The end of a forearm stump rests in the hard plastic cup of a prosthesis, and this part lies between skin and cup wall.

- Cup: a round bore of 62 mm, 28 mm deep from its floor to where it begins to widen. The corner at the floor has a radius of 4 mm.
- Stump: 56 mm across.
- When the wearer leans on the hand, the stump presses on one side of the cup with about 430 N.
- It is glued in by hand through the cup's open end, and is worn against sweating skin for whole days.
- One per arm, 40 arms a year.

Half the difference between a 62 mm bore and a 56 mm stump is 3 mm, and that is the thickness. Foam sheet of that gauge is cut as a strip on the laser and rolled hot over a form, so it keeps the cup's curve while the glue takes. No mould is needed. "Foam" alone is not enough to order by: an open-cell one would soak up sweat and hold it against the skin all day. So the sheet is closed-cell EVA, of a grade sold for wear against skin. Cross-linked polyethylene can be cut on the laser and rolled hot as well, but EVA takes glue more readily.

The strip is 24 mm wide: the cup's 28 mm less the 4 mm corner, so that it lies flat on the straight wall. Rolled, it is 61.9 mm across, just under the bore. The ends leave a gap of 4 degrees, about 2 mm, so they do not ride up on each other when the strip is cut slightly long.

Under a lean the pressure is about 430 / (24 × 56) = 0.32 MPa. The foam will squeeze markedly at that, but only for as long as the lean lasts.

The model, in OpenSCAD:

```openscad
// Liner. Closed-cell EVA foam, of a skin-contact grade, rolled into the cup; its ends leave a gap at -z. The origin is the liner's middle, with x along the cup.

$fn = 192;

CUP_BORE = 62;
LINER_T = 3;
LINER_L = 24;
LINER_GAP = 4;
LINER_R = CUP_BORE / 2 - 0.05;

module liner_profile() {
    half = CUP_BORE * tan(LINER_GAP / 2);
    difference() {
        circle(LINER_R);
        circle(LINER_R - LINER_T);
        polygon([[0, 0], [-half, -CUP_BORE], [half, -CUP_BORE]]);
    }
}

module liner() {
    rotate([90, 0, 90])
        linear_extrude(LINER_L, center = true)
            liner_profile();
}

liner();
```
